The top member of a curved squeegee, 120 a year, ties together everything the squeegee carries. Take the centre of the front wall's arc as datum, x rearward. That wall, 5 mm thick and 32 mm deep, hangs below with its inner face at a radius of 630 mm. The outer face of the rear blade's clamp has a radius of 585 mm about x 94, and the blades end 442 mm either side of the centreline. On top stand a 38 mm suction tube at x 656, two M6 studs at (631, ±150), roller posts of 16 mm at (477, ±412) and castor brackets with feet 24 x 36 mm round (571, ±313). The lift can pull with 500 N through the studs. Dirty water and detergent wet all of it.

The parts it joins describe a crescent, so it is a flat 3 mm plate, laser cut from stainless 304 and welded to the wall and fittings. Its front edge follows the 630 mm arc and its rear edge the 585 mm one. It is therefore 49 mm wide at the middle and roofs wall, blades and clamp.

With the lift's 500 N spread along the blades, the overhang beyond each stud makes about 24 N m. The plate alone, 47 x 3 mm there, would see some 340 MPa. The wall welded beneath it, 5 x 32 mm, would bear the moment alone at about 28 MPa, so the plate need not be thicker.

The roller posts stand on the front edge, where half of each would hang in the air. Round ears of 30 mm diameter carry them. A 30 mm hole passes the dirty water into the tube. The ends have 3 mm corners, and the edges are broken because hands reach them.

The part in OpenSCAD (millimetres):

```openscad
// Beam plate. Its x = 0 lies 355 mm behind the centre of the front wall's arc, and z = 0 is its underside.

$fn = 96;

SIDES = [-1, 1];  // left, right
SHEET = 3;
PLATE = 5;
BLADE_T = 3;
STRAP_T = 2;
FRONT_BLADE = [-355, 635, 43];  // centre x, inner radius, half angle
REAR_BLADE = [-261, 580, 49.3];
PORT_X = 301;
PORT_BORE = 30;
ROLLER_AT = [122, 412];
CORNER_R = 3;

// The crescent between two arcs about the blades' centres.
module between_blades(front_r, rear_r, half_span) {
    intersection() {
        difference() {
            translate([REAR_BLADE[0], 0]) circle(rear_r, $fn = 720);
            translate([FRONT_BLADE[0], 0]) circle(front_r, $fn = 720);
        }
        translate([0, -half_span]) square([1000, 2 * half_span]);
    }
}

// Rounds the outer corners, then the inner ones.
module rounded(r) {
    offset(r = -r) offset(delta = r)
        offset(r = r) offset(delta = -r)
            children();
}

linear_extrude(SHEET)
    difference() {
        rounded(CORNER_R) {
            between_blades(
                FRONT_BLADE[1] - PLATE,
                REAR_BLADE[1] + BLADE_T + STRAP_T,
                REAR_BLADE[1] * sin(REAR_BLADE[2]) + 3
            );
            for (s = SIDES)
                translate([ROLLER_AT[0], s * ROLLER_AT[1]]) circle(15);
        }
        translate([PORT_X, 0]) circle(d = PORT_BORE);
    }
```
